A floor-standing printing press turns on top of a square column. This part is one side of that column; four make it up, 1200 a year.

Heights are from the panel's lower edge, on the face's centreline.

- The column is 200 mm square outside and 640 mm high.
- A leg with a back 46 mm wide lies flat on the outside. Its M8 bolts are at 30, 167 and 304 mm.
- A 4 mm cap lies on the upper edges. Its tab, 60 mm wide, bends down over the outside and takes an M8 bolt at 606 mm. The bend needs room at the upper edge.
- Nuts inside the column, up to the cap's underside, must be reachable by hand after assembly.
- The column carries about 1.5 kN of weight and 170 N m of tilt.
- Indoors, near ink.

Four sides from one shape means that each panel must join the next in the same way all round. I fold one long edge inwards by 36 mm. It laps inside the neighbouring panel, and four M8 bolts between 30 and 606 mm close the seam.

The panel is 4 mm S235, laser cut, folded once and painted. Strength is no issue: the tilt puts 170 / 0.2 = 850 N into a side, under 3 MPa even beside the window.

That window, 105 x 260 mm with 42 mm corners, is centred 455 mm up. Without it, the only way to the upper nuts is from below, 600 mm away.

A notch 68 mm wide and 5 mm deep in the upper edge makes room for the bend of the cap's tab.

CAD program (FreeCAD, mm):

```python
"""Column panel. One side of the column; its folded edge laps inside the next panel.

The column's axis is x = y = 0. z = 0 is the floor, 215 below the panel's lower edge.
"""

import math

import FreeCAD as App
import Part
from FreeCAD import Vector

THICK = 4
HEAVY = 6
BEND_R = {THICK: 4, HEAVY: 8}  # inside
CLEAR = {8: 9, 10: 11, 12: 13.5}  # clearance holes
COLUMN, COLUMN_Z, COLUMN_TOP = 100, 215, 855  # half width, lower and upper edge
LAP, SEAM_Y, SEAM_Z = 36, 79, (245, 437, 629, 821)
WINDOW_W, WINDOW_H, WINDOW_Z, WINDOW_R = 105, 260, 670, 42
LEG_BOLT_Z = (245, 382, 519)
TAB_W = 60


def flange(start, end, up, height, t, corner=3):
    """A square edge flange of sheet t. It leaves the plate's outer face along start-end; seen from up, the plate lies to the left."""
    run, bend, outer = end - start, BEND_R[t], BEND_R[t] + t
    s = math.sqrt(0.5)
    outside = Part.Arc(Vector(0, 0, 0), Vector(outer * s, outer - outer * s, 0), Vector(outer, outer, 0))
    inside = Part.Arc(Vector(bend, outer, 0), Vector(bend * s, outer - bend * s, 0), Vector(0, t, 0))
    profile = Part.Wire([
        outside.toShape(),
        Part.makeLine(Vector(outer, outer, 0), Vector(outer, height, 0)),
        Part.makeLine(Vector(outer, height, 0), Vector(bend, height, 0)),
        Part.makeLine(Vector(bend, height, 0), Vector(bend, outer, 0)),
        inside.toShape(),
        Part.makeLine(Vector(0, t, 0), Vector(0, 0, 0)),
    ])
    part = Part.Face(profile).extrude(Vector(0, 0, run.Length))
    if corner:
        edges = [e for e in part.Edges if e.CenterOfMass.y > height - 0.01 and abs(e.Length - t) < 0.01]
        part = part.makeFillet(corner, edges)
    turn = App.Rotation(run.cross(up), up, run * -1, "ZXY")
    return part.transformed(App.Placement(end, turn).toMatrix())


def rounded_opening(width, height, z, radius):
    """A cutter through the plate, centred on y = 0 and z."""
    box = Part.makeBox(THICK, width, height, Vector(inner, -width / 2, z - height / 2))
    return box.makeFillet(radius, [e for e in box.Edges if e.BoundBox.XLength > THICK / 2])


inner, fold = COLUMN - THICK, 3 * THICK - COLUMN
plate = Part.makeBox(THICK, inner - fold, COLUMN_TOP - COLUMN_Z, Vector(inner, fold, COLUMN_Z))
cutters = [
    rounded_opening(WINDOW_W, WINDOW_H, WINDOW_Z, WINDOW_R),
    rounded_opening(TAB_W + 2 * THICK, 2 * THICK + 2, COLUMN_TOP, 2),  # room for the bend of the cap's tab
]
for y, z in [(SEAM_Y, z) for z in SEAM_Z] + [(0, z) for z in (*LEG_BOLT_Z, SEAM_Z[-1])]:
    cutters.append(Part.makeCylinder(CLEAR[8] / 2, THICK, Vector(inner, y, z), Vector(1, 0, 0)))
for z in SEAM_Z:
    cutters.append(Part.makeCylinder(CLEAR[8] / 2, THICK, Vector(SEAM_Y, -inner, z), Vector(0, 1, 0)))

lap = flange(Vector(COLUMN, fold, COLUMN_Z), Vector(COLUMN, fold, COLUMN_TOP), Vector(-1, 0, 0), LAP, THICK)
part = plate.fuse(lap).removeSplitter()

result = part.cut(cutters)
Part.show(result)
```
